This part bolts a servo motor to the customer's machine and carries its front bearing. Distances run back from the mounting face.

- Machine: 130 mm square, pilot 110 h7 standing 3 mm forward, four M8 bolts on a 145 mm circle at 45°.
- Bearing: 62 x 16 mm, front face at 7.5. A retainer plate starting at 21.8 clamps it from behind.
- Bearing cover: 87.2 mm across, seated at 5, centred in a 55 mm bore. Its four M4 screws, on 77 mm at 45°, run through to the retainer.
- Frame: joint at 18, spigot 124 x 5 mm, O-ring 124.6 mm across. Cross-shaped outline, 130 x 129 mm, arms 85 mm wide, inner corners R12.
- Frame screws: four M5 socket screws on 136 mm, at 30° and every 90°, driven from the front, heads below the face.
- Bearing loads: 1,900 N radial, 490 N thrust. Motor torque 14.3 N m.
- Wet surroundings; 20,000 a year.

The mounting bolts want thick, sound ears, while the middle is mostly ribs and bores. I make the ears solid, 12 mm thick, and pour the flange in A356 in a gravity die, where each ear can be fed by its own riser.

Behind the face, eight pockets leave drafted ribs, about 3.3 to 4.5 mm thick, and a floor of 3.5 mm at its thinnest. The ribs tie the bearing hub to the rim. A lip with a 55 mm bore stops the bearing's outer ring. The hub ends at 21.5 mm, 0.3 mm short of the retainer, so the screws clamp the bearing and not the hub.

Four notches, 14 mm wide and 8.5 mm deep, sink the frame screws and open to the edge. The frame's socket is 5.5 mm deep for a 5 mm spigot, so the joint faces meet first. Its mouth opens to 125 mm to lead in the O-ring. Seat and socket are turned in one chucking on the finished pilot, which keeps the shaft true to the machine.

The model, in CadQuery:

```python
"""Front flange."""

from math import cos, radians, sin, tan
import cadquery as cq

SQUARE, CORNER_D, EAR_T = 130, 165, 12
PILOT_D, PILOT_H = 110, 3
MOUNT_PCD, MOUNT_D = 145, 9
FRAME_FRONT = 18
ARM, RELIEF_R, SIDE_END = 42.5, 12, 63
TIE_PCD, TIE_ANGLE = 136, 30
NOTCH_W, NOTCH_DEPTH = 14, 8.5
DRAFT = 1.5
CORE_DRAFT = 3
PIN_DRAFT = 2
LEAD_IN = 0.5
FLANGE_STOCK = 1  # the flange, with its solid ears, is poured in a gravity die
SPIGOT_D = 124
SOCKET_DEPTH = 5.5
SOCKET_LEAD_IN = (0.5, 1.5)
B6206 = (30, 62, 16)
FRONT_BEARING_Z = 7.5
FRONT_BEARING_END = FRONT_BEARING_Z + B6206[2]
RETAINER_STEP = 1.7
ABUTMENT_D = 55
RETAINER_Z = FRONT_BEARING_END - RETAINER_STEP
FLANGE_HUB_END = RETAINER_Z - 0.3
RECESS_D, RECESS_FLOOR = 89, 5
CAP_SCREW_PCD = 77


def lean(height, angle):
    """What a drafted wall gains over its height."""
    return height * tan(radians(angle))


def polar(radius, angle):
    return radius * cos(radians(angle)), radius * sin(radians(angle))


def bolt_circle(radius, first, count=4):
    return [polar(radius, first + 360 / count * k) for k in range(count)]


TIES = bolt_circle(TIE_PCD / 2, TIE_ANGLE)
MOUNTS = bolt_circle(MOUNT_PCD / 2, 45)
CAP_SCREWS = bolt_circle(CAP_SCREW_PCD / 2, 45)


def level(z):
    return cq.Workplane("XY", origin=(0, 0, z))


def revolved(points, angle=360):
    """Half a section through the axis, as (radius, z), revolved about Z."""
    return cq.Workplane("XZ").polyline(points).close().revolve(angle, (0, 0, 0), (0, 1, 0))


def cones(places, diameter, z0, z1, angle):
    """Drafted bosses or core pins: diameter at z0, growing toward z1."""
    cone = revolved([(0, z0), (diameter / 2, z0), (diameter / 2 + lean(abs(z1 - z0), angle), z1), (0, z1)]).val()
    return cq.Workplane("XY").pushPoints(places).eachpoint(lambda loc: cone.moved(loc))


def body_outline(half_height):
    """The cross shape of the flange neck: flat on top, crowned at the sides."""
    cross = (
        cq.Workplane("XY")
        .moveTo(SIDE_END, ARM)
        .lineTo(ARM, ARM)
        .lineTo(ARM, half_height)
        .lineTo(-ARM, half_height)
        .lineTo(-ARM, ARM)
        .lineTo(-SIDE_END, ARM)
        .threePointArc((-SQUARE / 2, 0), (-SIDE_END, -ARM))
        .lineTo(-ARM, -ARM)
        .lineTo(-ARM, -half_height)
        .lineTo(ARM, -half_height)
        .lineTo(ARM, -ARM)
        .lineTo(SIDE_END, -ARM)
        .threePointArc((SQUARE / 2, 0), (SIDE_END, ARM))
        .close()
        .val()
    )
    inner_corners = cq.selectors.BoxSelector((-ARM - 1, -ARM - 1, -1), (ARM + 1, ARM + 1, 1))
    return cq.Sketch().face(cross).vertices(inner_corners).fillet(RELIEF_R).reset()


def spigot_socket(face, way):
    """The bore that takes one of the frame's spigots, with a shallow lead-in for its O-ring."""
    r, floor = SPIGOT_D / 2, face + way * SOCKET_DEPTH
    return [(r + SOCKET_LEAD_IN[0], face), (r, face + way * SOCKET_LEAD_IN[1]), (r, floor), (r - 1.7, floor)]


def flange_notch():
    """One of four pockets, open to the edge, that sink the front housing screws."""
    x, y = TIES[0]
    return (
        level(-FLANGE_STOCK)
        .center(x + NOTCH_W / 2, y)
        .slot2D(2 * NOTCH_W, NOTCH_W)
        .extrude(NOTCH_DEPTH + FLANGE_STOCK, taper=CORE_DRAFT)
    )


def flange_pocket():
    """One of eight pockets behind the flange, between a rib on the x axis and a rib with a screw boss."""
    mouth, web, floor, hub_r, rim_r, rib = FRONT_BEARING_END + 2, 8.5, 3.5, 34.6, SPIGOT_D / 2 - 1.1, 3
    pocket = revolved([(hub_r, mouth), (hub_r + lean(mouth - web, PIN_DRAFT), web), (47.6, web), (48, floor),
                       (rim_r - lean(mouth - floor, PIN_DRAFT), floor), (rim_r, mouth)], 45)
    wall = (
        level(floor)
        .rect(2 * rim_r + 4, rib + 2 * lean(mouth - floor, PIN_DRAFT))
        .extrude(mouth - floor, taper=PIN_DRAFT)
    )
    for turn in (0, 45):
        pocket = pocket.cut(wall.rotate((0, 0, 0), (0, 0, 1), turn))
    pocket = pocket.cut(cones(CAP_SCREWS[:1], 10.5, mouth, floor, PIN_DRAFT))
    return pocket.edges().filter(lambda e: e.Center().z < mouth - 1).fillet(1.5)


def flange_casting():
    face, recess = -FLANGE_STOCK, RECESS_FLOOR - FLANGE_STOCK
    hub_end, neck_end, socket_floor = FLANGE_HUB_END + FLANGE_STOCK, FRAME_FRONT + FLANGE_STOCK, FRAME_FRONT - SOCKET_DEPTH - 0.5
    plate = cq.Sketch().rect(SQUARE, SQUARE).circle(CORNER_D / 2, mode="i").vertices().fillet(5)
    part = level(face).placeSketch(plate).extrude(EAR_T - face, taper=DRAFT)
    width = SQUARE - 2 * lean(EAR_T - face, DRAFT)
    neck = body_outline(SQUARE).rect(width, width, mode="i")
    part = part.union(level(EAR_T).placeSketch(neck).extrude(neck_end - EAR_T, taper=DRAFT))
    part = part.union(cones([(0, 0)], PILOT_D + 2 * FLANGE_STOCK, face - PILOT_H, face, CORE_DRAFT))
    # Socket for the frame's spigot; ribs rise from its floor to the hub
    part = part.cut(cones([(0, 0)], SPIGOT_D - 2 * FLANGE_STOCK - 0.4, socket_floor, neck_end, PIN_DRAFT))
    part = part.union(revolved([(0, socket_floor), (50.5, socket_floor), (45, hub_end), (0, hub_end)]))
    pocket = flange_pocket()
    for half in (pocket, pocket.mirror("XZ")):
        for k in range(4):
            part = part.cut(half.rotate((0, 0, 0), (0, 0, 1), 90 * k))
    part = part.cut(cones([(0, 0)], RECESS_D - 2 * FLANGE_STOCK - 0.8, recess, face - PILOT_H, CORE_DRAFT))
    for bore, floor in ((ABUTMENT_D, recess), (B6206[1], FRONT_BEARING_Z + FLANGE_STOCK)):
        diameter = bore - 2 * (FLANGE_STOCK + lean(hub_end - floor, PIN_DRAFT))
        part = part.cut(cones([(0, 0)], diameter, floor, hub_end, PIN_DRAFT))
    # A wall round the inner end of each notch
    part = part.union(cones(bolt_circle(TIE_PCD / 2 - 4, TIE_ANGLE), 12, NOTCH_DEPTH + 2.8, 2, CORE_DRAFT))
    notch = flange_notch()
    for k in range(4):
        part = part.cut(notch.rotate((0, 0, 0), (0, 0, 1), 90 * k))
    part = part.cut(cones(CAP_SCREWS, 4.5, recess, hub_end, 1))
    part = part.cut(cones(TIES, 5.5, NOTCH_DEPTH, neck_end, PIN_DRAFT))
    part = part.cut(cones(MOUNTS, MOUNT_D, face, EAR_T, DRAFT))
    mouths = [e for e in part.edges("%CIRCLE").vals()
              if any((e.Center() - cq.Vector(x, y, EAR_T)).Length < 0.1 for x, y in MOUNTS)]
    return part.newObject(mouths).fillet(LEAD_IN)


FLANGE_SOCKET = spigot_socket(FRAME_FRONT, -1)
FLANGE_SEAT = [(B6206[1] / 2 + LEAD_IN, FLANGE_HUB_END), (B6206[1] / 2, FLANGE_HUB_END - LEAD_IN), (B6206[1] / 2, FRONT_BEARING_Z),
               (ABUTMENT_D / 2, FRONT_BEARING_Z), (ABUTMENT_D / 2, RECESS_FLOOR - 1)]
FLANGE_PILOT = [(PILOT_D / 2 - LEAD_IN, -PILOT_H), (PILOT_D / 2, LEAD_IN - PILOT_H), (PILOT_D / 2, 0)]
FLANGE_RECESS = [(RECESS_D / 2 + 0.3, -PILOT_H), (RECESS_D / 2, 0.3 - PILOT_H), (RECESS_D / 2, RECESS_FLOOR),
                 (ABUTMENT_D / 2 + 0.3, RECESS_FLOOR), (ABUTMENT_D / 2, RECESS_FLOOR + 0.3)]

part = flange_casting()
part = part.cut(revolved([(0, 30), (0, RECESS_FLOOR - 1), *FLANGE_SEAT[::-1], (FLANGE_SOCKET[-1][0], FLANGE_HUB_END),
                          *FLANGE_SOCKET[::-1], (90, FRAME_FRONT), (90, 30)]))
part = part.cut(revolved([(0, -9), (0, RECESS_FLOOR + 0.3), *FLANGE_RECESS[::-1], *FLANGE_PILOT, (90, 0), (90, -9)]))

result = part
```
